The front of a driverless vehicle carries obstacle sensors, cable boxes and the feet of a mast. One smooth, removable shell closes it.

From the front end plate, the floor and the centre line:
- The body is 1,150 wide. A bumper lies below, up to height 175, and a lid above at 646.
- The bumper reaches 192 ahead at the middle and about 153 at 490 out. The shell must stay 40 behind it.
- Three sensors look out at height 267, at the middle and 335 either way. Their fronts, 80 x 32, are 101 ahead of the plate.
- Two ribs at 524 stand 40 ahead up to height 545, and end at 610.
- It is held from inside by brackets along its side walls, 220 long, centred at height 320; no screws may show.
- Painted; 40 a year.

The sensors and the bumper leave little choice at the foot. The shell has to clear 101, yet stay behind about 113 at the corners. It is about 108 deep there, with its rim 2.5 off the end plate. Upward it slopes back to about 50, which still covers the ribs.

A part this large, 1,150 x 468, at 40 a year is vacuum-formed from ABS over one simple tool. The wall is 3.5. The side walls draft by 3° so that it leaves the tool, and corner radii from about 100 at the foot to 42 at the top keep the sheet from thinning. The top edge is rounded by 26.

The router trims the rim, opens the foot and cuts three windows of 86 x 36, 3 and 2 mm larger than the sensors' fronts on each side. The side walls stay straight along their height near the rim, so the brackets can be glued on inside.

The model, in CadQuery:

```python
"""Front cover."""

import math
import cadquery as cq

HALF = 575
COVER_Z = 177
COVER_TOP = 645
COVER_WALL = 3.5
DRAFT = 3
COVER_ROWS = [(-60, 110, 100), (100, 106, 96), (240, 96, 84), (360, 78, 66), (480, 50, 42)]
COVER_EDGE = 26
WINDOW_X, WINDOW_Z, WINDOW_W, WINDOW_H = (-335, 0, 335), 267, 86, 36
LEAN = math.tan(math.radians(DRAFT))


def cover_body(inset=0, back=0):
    """An end cover as a solid: y is up from its lower edge, z out from its rim. back: how far it runs on behind the rim."""
    rows = []
    for y, depth, corner in COVER_ROWS:
        half, deep = HALF - inset, depth - inset
        points = [
            cq.Vector(-half - back * LEAN, y, -back),
            cq.Vector(half + back * LEAN, y, -back),
            cq.Vector(half - deep * LEAN, y, deep),
            cq.Vector(deep * LEAN - half, y, deep),
        ]
        row = cq.Face.makeFromWires(cq.Wire.makePolygon(points, close=True))
        corners = [vertex for vertex in row.Vertices() if vertex.Z > deep / 2]
        rows.append(row.fillet2D(corner - inset, corners).outerWire())
    top = cq.Plane(origin=(0, COVER_TOP - COVER_Z - inset, 0), xDir=(1, 0, 0), normal=(0, 1, LEAN))
    above = cq.Workplane(top).rect(3 * HALF, 600).extrude(100)
    return (
        cq.Workplane(obj=cq.Solid.makeLoft(rows))
        .cut(above)
        .faces(">Y")
        .edges()
        .filter(lambda edge: edge.Center().z > 0.1 - back)
        .fillet(COVER_EDGE - inset)
    )


def cover_openings():
    return (
        cq.Workplane("XY")
        .pushPoints([(x, WINDOW_Z - COVER_Z) for x in WINDOW_X])
        .rect(WINDOW_W, WINDOW_H)
        .extrude(150)
        .edges("|Z")
        .fillet(4)
    )


below = cq.Workplane("XZ").rect(3 * HALF, 600).extrude(100)

result = (
    cover_body()
    .cut(cover_body(COVER_WALL, 5))
    .cut(below)
    .cut(cover_openings())
)
```
